A grid of sheet-metal funnels is lowered over three open cartons before bottles go in. Two long bars, one at the front and one at the rear, carry the funnels. Design the bar.

The datum is the cartons' centre line and their rim.

- The bar's inner face is 165.3 mm from the centre line. Funnel plates are welded to it from 176 mm above the rim upward.
- Carton flaps stand up to 157 mm above the rim and may lean outward under the bar.
- A cross tie, 64 mm wide, joins the bars at each end, centred 665 mm from the middle. The grid hangs from these ties.
- The grid rises 300 mm between fixed uprights whose inner faces are 190 mm from the centre line. A fixed shelf between the uprights stands 560 mm above the rim.

Each bar carries about 100 N. If the grid lands on a crooked carton, 400 N can press at mid-length. Wet with drink at times. Sixty bars a year.

The bar works as a beam 1,330 mm long between its ties, and there is little room sideways: 24.7 mm from its inner face to the uprights. A flat standing on edge suits that. I use 50.8 x 6.35 mm, which leaves 18 mm to the uprights.

Under its 100 N share it sags about 0.2 mm. The same flat lying down would sag about 15 mm. With 400 N at mid-length the moment is 133 N m, and 133,000 / 2,731 = 49 MPa, which 304 stainless carries easily.

The underside is 175 mm above the rim, 18 mm over the flaps, so a flap that leans out passes beneath it.

The length is 1,394 mm, so the ends finish flush with the ties' outer edges. The bar is sawn from stock and has no holes, because everything is welded to it. Pickling after welding takes off the heat tint, and passivation then keeps the welds from rusting.

The part in CadQuery (millimetres):

```python
"""Grid bar, drawn along Z with its upper edge toward +Y.

The origin is the middle of one end: 168.5 from the cartons' centre line and 200.4 above their rim.
"""

import cadquery as cq

PLATE_6 = 6.35
GRID_X = 665
GRID_UPRIGHT_W = 64
GRID_BAR = dict(w=PLATE_6, h=50.8)

section = GRID_BAR
length = 2 * GRID_X + GRID_UPRIGHT_W

result = cq.Workplane("XY").rect(section["w"], section["h"]).extrude(length)
```
